- One of three fingers on an air gripper that lifts nylon rings by their bore. 3,000 a year.
- Ring: bore 58 mm, outside 78, height 28, 70 g. It may lie 3 mm out of place.
- Datum: the gripper's axis, and z = 0 at the underside of the jaw; x runs outward along the jaw. All sizes hold with the ring gripped.
- Jaw: steel, 13 mm wide, x = 9 to 27, with two M3 threads, 6.5 deep, at x = 13.5, y = ±3.5.
- Motion: the jaw draws in 2.5 mm to let go, and has 1.5 mm of outward travel left when it grips.
- Force: 80 N outward, 95 at most.
- A worn finger is exchanged by hand and must return to the same place.
- Workshop air, some swarf.

The push goes outward, so a shoulder hooks over the jaw's outer end and takes it directly. Two cheeks, 0.1 mm clear of the jaw on each side, set the direction. The two M3 only clamp. A 5 mm relief between cheeks and shoulder saves milling sharp inner corners.

The grip acts about 44 mm below the jaw. Its moment, 80 × 44 = 3.5 N m, tries to lift the foot about its inner end, 4.5 mm from the screws: 390 N on each, which an M3 carries easily. The 12 x 16 mm leg sees 80 × 37 / 384 = 8 MPa at the foot. The 7 mm thick foot sees more: beside its two screw holes 9.2 mm of width are left, which makes 3520 / 75 = 47 MPa. 6061-T6 yields at about 275, so it is ample. A 3.5 mm radius eases the corner between leg and foot.

The tip is milled to the bore's 29 mm radius, so it bears on a surface and not on two edges. A step 37 mm down stops the ring's top face.

At the end a 30° lead-in takes 2 mm off the radius. With the jaw's 2.5 mm, the tip enters a ring about 4 mm out of place. The outline is milled with the finger lying, the seat and the tip with it standing.

The part in build123d (millimetres):

```python
"""Finger. Two cheeks and a shoulder locate it on its jaw. Its tip is curved to the bore of the ring that it grips from inside, and has a lead-in."""

import math
from build123d import *

CLEARANCE = {2: 2.4, 2.5: 2.9, 3: 3.4, 4: 4.5, 5: 5.5, 6: 6.6, 8: 9}  # ISO 273, medium
JAW = (9, 27)
JAW_WIDTH = 13
FINGER_WIDTH, FINGER_FOOT, FINGER_STEP, FINGER_LENGTH = 16, 7, 37, 54
FINGER_BACK, FINGER_FRONT, FINGER_ROOT = 21, 33, 3.5
FINGER_LEAD, FINGER_LEAD_ANGLE = 2, 30  # the tip's lead-in
FINGER_CHEEK, FINGER_RELIEF = 2, 5  # height of cheeks and shoulder, and the gap between them
FINGER_PLAY = 0.1  # between each cheek and the jaw
FINGER_SCREWS = ((13.5, -3.5), (13.5, 3.5))
WORK_R = 39
WORK_BORE_R = 29


def corners(profile):
    """Points (r, z, radius of the arc that ends there) of a half section given as (r, z[, chamfer[, arc radius]])."""
    full = [(*point, 0, 0)[:4] for point in profile]
    points = []
    for before, (r, z, bevel, arc), after in zip(full[-1:] + full, full, full[1:] + full[:1]):
        for other in (before, after) if bevel else (before,):
            share = bevel / math.dist((r, z), other[:2])
            points.append((r + (other[0] - r) * share, z + (other[1] - z) * share, arc))
    return points


def half_section(profile, rounded=(), radius=0):
    """The sketch of a turned shape; the corners listed in rounded take the radius."""
    points = corners(profile)
    with BuildSketch(Plane.XZ, mode=Mode.PRIVATE) as section:
        with BuildLine():
            for start, (r, z, arc) in zip(points[-1:] + points, points):
                if arc:
                    RadiusArc(start[:2], (r, z), arc)
                else:
                    Line(start[:2], (r, z))
        make_face()
        if rounded:
            fillet([v for v in section.vertices() if any(math.dist((v.X, v.Y), p[:2]) < 1e-6 for p in rounded)], radius)
    return section.sketch


def finger_outline():
    return [(JAW[0], FINGER_CHEEK), (JAW[0], -FINGER_FOOT), (FINGER_BACK, -FINGER_FOOT), (FINGER_BACK, -FINGER_LENGTH), (FINGER_FRONT, -FINGER_LENGTH), (FINGER_FRONT, FINGER_CHEEK)]


lead = FINGER_LEAD / math.tan(math.radians(FINGER_LEAD_ANGLE))
tip = [(WORK_BORE_R - FINGER_LEAD, -FINGER_LENGTH), (WORK_R, -FINGER_LENGTH), (WORK_R, -FINGER_STEP), (WORK_BORE_R, -FINGER_STEP), (WORK_BORE_R, lead - FINGER_LENGTH)]
with BuildPart() as part:
    extrude(half_section(finger_outline(), [finger_outline()[2]], FINGER_ROOT), amount=FINGER_WIDTH / 2, both=True)
    revolve(half_section(tip), Axis.Z, mode=Mode.SUBTRACT)
    with Locations((JAW[1], 0, 0)):
        for size in ((JAW[1], JAW_WIDTH + 2 * FINGER_PLAY), (FINGER_RELIEF, FINGER_WIDTH)):
            Box(*size, FINGER_CHEEK, align=(Align.MAX, Align.CENTER, Align.MIN), mode=Mode.SUBTRACT)
    with Locations(*FINGER_SCREWS):
        Hole(CLEARANCE[3] / 2, FINGER_FOOT)

result = part.part
```
